In the outer joints of a robot hand, two round link ends of 5 mm radius roll on each other. Crossed ligaments stop them slipping. Design the small piece that keeps the two ends in line.

Datum: centre of the first roller. The second lies 10 mm away when they touch.

- Each roller has a 2.5 mm steel pin at its centre.
- Each has a middle slot 1.2 mm wide. Round the pin it is clear to a radius of 2.45 mm; along the line between the pins it is clear for 1.3 mm on either side.
- The piece turns from −10° to 65° about each pin.

The rollers must stay in contact and carry the tendons' pull themselves, so your piece must never hold them apart. It may see 5 N trying to separate them. It runs dry, against resin and steel. We use 400 a year.

The piece has to guide without carrying the main load, so play matters more than strength. Its two holes are 2.7 mm across, 10 mm apart, on 2.5 mm pins. That play lets the rollers meet before the link can prop them open.

At 0.8 mm thick it has 0.2 mm of air on each side in the slot. The eyes are 4.3 mm across and the waist is 2 mm wide, which leaves 0.3 mm to the slot's edges through the whole swing.

The thinnest section is beside a hole: two strips of 0.8 × 0.8 mm. At 5 N they see 5 / 1.28 = 4 MPa, which is little for acetal. Acetal also slides dry on steel and resin. A flat outline with two holes comes straight from sheet by laser, with no tooling.

CAD program (CadQuery, mm):

```python
"""Joint link. The origin is the first hole's centre on the lower face; the rollers' centres lie in the middle plane, at z = 0.4."""

import cadquery as cq

ROLLER_R = 5
JOINT_T, JOINT_EYE, JOINT_WAIST, JOINT_HOLE = 0.8, 4.3, 2, 2.7  # a joint link
r = ROLLER_R
eyes = [(0, 0), (2 * r, 0)]

link = (
    cq.Workplane("XY")
    .box(2 * r, JOINT_WAIST, JOINT_T, centered=(False, True, False))
    .pushPoints(eyes)
    .circle(JOINT_EYE / 2)
    .extrude(JOINT_T)
    .pushPoints(eyes)
    .circle(JOINT_HOLE / 2)
    .cutThruAll()
)

result = link
```
